Coolant must be kept out of the joint between a motor's rear shield and the cap behind it. The two castings meet metal on metal outside the seal. Angles are from the top.

- Cap: a recess 108.6 mm across and 1.15 mm deep, open toward the inside.
- Shield: a flat face round a 103 mm bore.
- Four M4 screws on radius 51.5 mm, at 22.5° and every 90°, in bosses 10.5 mm across. Their holes are open to the outside.
- Two 3 mm dowels on radius 50.5 mm, at 90° and 270°, in bosses 8 mm across.
- Splash with coolant and oil, IP65; metal up to 110 °C.
- 3,000 a year.

The screw holes let coolant in, so the seal has to pass on their inner side. An O-ring cannot follow that path without a milled groove; a flat gasket can. I cut it from sheet with a steel-rule die, which costs little at this volume. FKM stands the oil and the 110 °C.

The band runs from the 103 mm bore to 108 mm, 0.3 mm inside the recess so that it can bulge. At each screw it widens inward over the boss, and a 4.2 mm slot, open to the outside, lets the screw through. That leaves 3.1 mm of rubber on the inner side. The dowels pass through closed 3.2 mm holes, which also hold the gasket in place while the cap goes on.

Sheet of 1.5 mm is squeezed by 0.35 mm, or 23%. If the sheet runs 0.2 mm thin, 0.15 mm is still left.

CAD program (FreeCAD, mm):

```python
"""Housing gasket."""

import FreeCAD as App
import Part
from FreeCAD import Vector

M4_D = 4
BOSS_R, BOSS_D, BOSS_ANGLE = 51.5, 10.5, 22.5
SHIELD_BORE = 103
DOWEL_R = 50.5
DOWEL_ANGLE = 90
DOWEL_D = 3
DOWEL_BOSS_D = 8
SEAM_T = 1.5
SEAM_D = 108.6


def ring_of(shape, count, start=0):
    return [
        shape.rotated(Vector(0, 0, 0), Vector(0, 0, 1), start + 360 * k / count)
        for k in range(count)
    ]


def seam_gasket_shape():
    """The sealing band passes on the inner side of each screw."""
    disc = Part.makeCylinder(SEAM_D / 2 - 0.3, SEAM_T)
    bore = Part.makeCylinder(SHIELD_BORE / 2, SEAM_T)
    disc, bore = [ring_of(s, 1, BOSS_ANGLE)[0] for s in (disc, bore)]

    boss = Part.makeCylinder(BOSS_D / 2, SEAM_T, Vector(BOSS_R, 0, 0))
    dowel_boss = Part.makeCylinder(DOWEL_BOSS_D / 2, SEAM_T, Vector(DOWEL_R, 0, 0))
    dowel_hole = Part.makeCylinder(DOWEL_D / 2 + 0.1, SEAM_T + 2, Vector(DOWEL_R, 0, -1))

    # The bosses stand into the bore
    opening = bore.cut(ring_of(boss, 4, BOSS_ANGLE) + ring_of(dowel_boss, 2, DOWEL_ANGLE))

    # Screw slots, open to the outside
    slot_w = M4_D + 0.2
    slot = Part.makeCylinder(slot_w / 2, SEAM_T + 2, Vector(BOSS_R, 0, -1)).fuse(
        Part.makeBox(M4_D, slot_w, SEAM_T + 2, Vector(BOSS_R, -slot_w / 2, -1))
    ).removeSplitter()

    band = disc.cut(opening)
    band = band.cut(ring_of(dowel_hole, 2, DOWEL_ANGLE) + ring_of(slot, 4, BOSS_ANGLE))
    return band.removeSplitter()


result = seam_gasket_shape()
Part.show(result)
```
